- Job: the lower face of a bonded sandwich deck for a bench-top optical machine. It works in tension and compression against the top skin.
- Top skin: 430 stainless steel, 600 x 400 x 6 mm, corners rounded 10 mm. The whole deck is 50 mm thick, and the edges must line up.
- Between the skins: steel rails 12 mm wide along all four edges, and a steel honeycomb core of 575 x 375 mm. All are glued to this part.
- Below: four rubber feet, 40 mm across, glued on at 230 mm to each side of the middle and 120 mm to front and rear.
- Load: a 50 kg machine, about 125 N per foot.
- Indoors, at room temperature; the deck must not bow as the room warms.
- 30 a year.

The skin has to match the top one in outline and in how it grows with heat. A different metal would bow the deck like a bimetal strip, so it is 430 stainless too.

Nothing screws into it, so it needs no thread depth and can be thinner than the top. At 5 mm, with 44.5 mm between the skins' mid-planes, the sandwich is about one and a half times as stiff as a solid aluminium plate of 50 mm. The skin itself weighs 9.2 kg.

A foot presses with 125 N on 1,257 mm², or 0.1 MPa, which the skin and core carry without a local plate.

It is a plain 600 x 400 blank with 10 mm corners, cut on the laser in one pass and passivated. It has no holes, so the core stays closed from below.

The model, in FreeCAD:

```python
"""Bottom skin."""

import FreeCAD as App
import Part
from FreeCAD import Vector

BOARD_W = 600
BOARD_D = 400
BOARD_R = 10
BOTTOM_SKIN = 5

board = Part.makeBox(BOARD_W, BOARD_D, BOTTOM_SKIN, Vector(-BOARD_W / 2, -BOARD_D / 2, 0))
corners = [e for e in board.Edges if e.BoundBox.ZLength > BOTTOM_SKIN / 2]

result = board.makeFillet(BOARD_R, corners)
Part.show(result)
```
